- Two posts hold a bridge across a table where boards are fed from the bottom of a stack.
- Datum: the deck's top face, at the post's centre; x points across the table, z up.
- The deck is 6 mm thick, with a 9 mm hole under the post.
- The post stands against the end of a cross bar, 20 mm thick and 50 high, centred at z = 72. The bar's end has M6 threads at z = 62 and 82.
- A second bar, 20 mm square, ends against it at z = 285, with one M6 thread.
- If a board jams, up to 290 N reach one post, along the feed and across x. Take it at the cross bar's height.
- Indoors, with paper dust and frequent handling.
- 120 a year.

At the cross bar's height the jam makes 290 x 72 = 21 N m at the foot. A 25 mm square bar of S235 has a section modulus of 2,600 mm³, so it sees only 8 MPa. The joints decide the size: 25 mm leaves 8.5 mm of steel round an M8 thread in the foot.

One M8 screw from under the deck holds the post. Tipping over its edge, 12.5 mm from the screw, pulls it with 1,700 N, or 46 MPa. A welded foot plate with two screws would be stiffer, but it would take table space and could distort.

The bar is sawn to 297 mm, 2 mm higher than the upper cross bar. Three 6.6 mm holes go right through along x, at 62, 82 and 285 mm, for screws into the bars' ends. The two lower ones stop the cross bar from turning. Zinc plating suits a part that is handled often.

The model, in build123d:

```python
"""Gate post."""

import math
from functools import cache
from build123d import *

UP = (0, 0, 1)
DOWN = (0, 0, -1)
RIGHT = (1, 0, 0)
BACK = (0, 1, 0)
CUT = Mode.SUBTRACT
PITCH = {3: 0.5, 4: 0.7, 5: 0.8, 6: 1, 8: 1.25, 10: 1.5, 12: 1.75, 16: 2}
CLEAR = {3: 3.4, 4: 4.5, 5: 5.5, 6: 6.6, 8: 9, 10: 11, 12: 13.5, 16: 17.5}


def spot(point, way=UP):
    """A place whose Z points along way."""
    return Location(Plane(point, x_dir=BACK if abs(way[0]) > 0.99 else Vector(RIGHT) - Vector(way) * way[0], z_dir=way))


def grid(xs, ys, zs):
    """Every point of three lists, or single values, of coordinates."""
    xs, ys, zs = ([v] if isinstance(v, (int, float)) else v for v in (xs, ys, zs))
    return [(x, y, z) for x in xs for y in ys for z in zs]


def both(size, middle=0):
    return [middle - size, middle + size]


def block(xs, ys, zs, mode=Mode.ADD, r=0):
    """A block between two values of each coordinate; r rounds its upright edges."""
    with BuildSketch(Plane.XY.offset(min(zs))) as outline:
        with Locations((sum(xs) / 2, sum(ys) / 2)):
            size = abs(xs[1] - xs[0]), abs(ys[1] - ys[0])
            RectangleRounded(*size, r) if r else Rectangle(*size)
    extrude(outline.sketch, abs(zs[1] - zs[0]), mode=mode)


def pegs(d, points, length, way=UP, mode=Mode.ADD):
    """Cylinders that stand on the points and point along way."""
    with Locations(*[spot(p, way) for p in points]):
        Cylinder(d / 2, length, align=(Align.CENTER, Align.CENTER, Align.MIN), mode=mode)


def holes(d, points, depth, way=UP):
    """Holes into a face that looks along way."""
    pegs(d, points, depth, tuple(-v for v in way), CUT)


def tapped(d, points, depth, way=UP, pitch=None):
    """Blind threads, with the tap drill's hole running on three pitches to its point."""
    pitch = pitch or PITCH[d]
    core, bottom = (d - pitch) / 2, depth + 3 * pitch
    with BuildPart() as hole:
        turned([(0, 0), (d / 2, 0), (d / 2, -depth), (core, -depth), (core, -bottom), (0, -bottom - core * math.tan(math.radians(31)))])
    with Locations(*[spot(p, way) for p in points]):
        add(hole.part, mode=CUT)


def shape(points, plane=Plane.XY):
    """A polygon; a third value rounds that corner."""
    with BuildSketch() as outline:
        with BuildLine():
            Polyline(*[p[:2] for p in points], close=True)
        make_face()
        for r in {p[2] for p in points if len(p) > 2}:
            corners = [p[:2] for p in points if p[2:] == (r,)]
            fillet([v for v in outline.vertices() if any(math.dist((v.X, v.Y), c) < 1e-6 for c in corners)], r)
    return plane * outline.sketch


def turned(profile, mode=Mode.ADD):
    """A profile of (radius, z), revolved about Z."""
    revolve(shape(profile, Plane.XZ), Axis.Z, mode=mode)


GUARD_TOP = 947
TABLE_THICK = 6
TABLE_TOP = GUARD_TOP + TABLE_THICK
GATE_TOP = 1250
GATE_BAR_Z = 1025


@cache
def make_gate_post():
    with BuildPart() as post:
        block(both(12.5), both(12.5), (0, GATE_TOP - TABLE_TOP))
        tapped(8, [(0, 0, 0)], 18, DOWN)
        holes(CLEAR[6], grid(12.5, 0, (GATE_TOP - TABLE_TOP - 12, *both(10, GATE_BAR_Z - TABLE_TOP))), 25, RIGHT)
    return post.part


result = make_gate_post()
```
